- Job: carries 400 A from a busbar to the fixed contact of a vacuum switch, and holds the switch on that busbar.
- Datum: the busbar's face, with the vacuum side upward.
- Below: an M18 x 2.5 stud, 22 mm long, through a 19 mm hole; its nut is tightened to 15 Nm.
- A steel cup's floor, 1 mm thick with a 17.5 mm hole, rests 2 mm above the datum. A 3 mm plate with the same hole lies on it. Both joints must be vacuum-tight or filled.
- The contact's back face sits 31 mm above the datum, with a socket 12 mm across and 1.5 deep.
- Load: 400 N down through the contact; 7 kA in a fault.
- The assembled switch is heated to 820 °C in vacuum.
- 20,000 a year.

The current and the vacuum furnace both point to oxygen-free copper: it conducts well and gives off little gas. A seat 26 mm across is upset cold, which saves turning the whole bar down from that size, and the rest is turned.

The seat is 2 mm thick. It bears on the busbar over 247 mm² outside the 19 mm hole, and its other face carries the cup. Above it the stem is 17.4 across, 0.1 under the holes, which is a gap that braze filler can fill. A spigot 11.9 x 1.45 centres the contact without bottoming in its socket.

Between thread and seat, a relief 14.5 across and 4 long gives the threading tool room to run out. It is the stud's narrowest section, 165 mm². The furnace leaves the copper soft, but 15 Nm pulls with only about 4.2 kN, or 25 MPa there, and about 33 with the nut's twist, against a yield of about 50. The seat alone would see about 38 MPa of shear at its root, and soft copper yields at about 29 in shear. But the cup's floor and the plate, brazed to the seat and round the stem, make that root 6 mm deep instead of 2, and the shear falls to about 13 MPa.

The model, in CadQuery:

```python
"""Fixed stem, standing on the stud's tip at z = 0; the busbar's face is at z = 22."""

from math import radians, tan
import cadquery as cq

BRAZE_GAP = 0.1  # on the diameter
STEM_HOLE = 17.5
STEM_D = STEM_HOLE - BRAZE_GAP
STUD_D, STUD_PITCH, STUD_L, STUD_CHAMFER = 18, 2.5, 22, 1.75  # ISO 261 M18, for the fixed bus; 15 Nm at most
THREAD_DEPTH, THREAD_ROOT, THREAD_ANGLE = 1.55, 0.4, 60
RELIEF_D, RELIEF_L = 14.5, 4
SEAT_D, SEAT_T = 26, 2  # bears on the fixed bus
CONTACT_T = 5
SOCKET_D, SOCKET_L = 12, 1.5
SPIGOT_D, SPIGOT_L = SOCKET_D - BRAZE_GAP, SOCKET_L - BRAZE_GAP / 2
Z_FIXED_CUP = STUD_L + SEAT_T
Z_CONTACT = 58
FIXED_STEM_L = Z_CONTACT - CONTACT_T
UP = (True, True, False)


def thread_groove():
    """One turn of the stud's groove, beginning a pitch under the tip."""
    root, flank = STUD_D / 2 - THREAD_DEPTH, THREAD_DEPTH + 0.1
    mouth = THREAD_ROOT / 2 + flank * tan(radians(THREAD_ANGLE / 2))
    path = cq.Wire.makeHelix(STUD_PITCH, STUD_PITCH, root, center=cq.Vector(0, 0, -STUD_PITCH))
    return (
        cq.Workplane("XZ", origin=(root, 0, -STUD_PITCH))
        .polyline([(0, -THREAD_ROOT / 2), (flank, -mouth), (flank, mouth), (0, THREAD_ROOT / 2)])
        .close()
        .sweep(path, isFrenet=True)
    )


thread_l = STUD_L - RELIEF_L
groove = thread_groove()
stem = (
    cq.Workplane("XY")
    .cylinder(thread_l, STUD_D / 2, centered=UP)
    .edges("%CIRCLE")
    .chamfer(STUD_CHAMFER)
)
for turn in range(int(thread_l / STUD_PITCH) + 3):
    stem = stem.cut(groove.translate((0, 0, turn * STUD_PITCH)))
for diameter, start, end in ((RELIEF_D, thread_l, STUD_L), (SEAT_D, STUD_L, Z_FIXED_CUP),
                             (STEM_D, Z_FIXED_CUP, FIXED_STEM_L), (SPIGOT_D, FIXED_STEM_L, FIXED_STEM_L + SPIGOT_L)):
    stem = stem.union(
        cq.Workplane("XY", origin=(0, 0, start)).cylinder(end - start, diameter / 2, centered=UP)
    )

result = stem
```
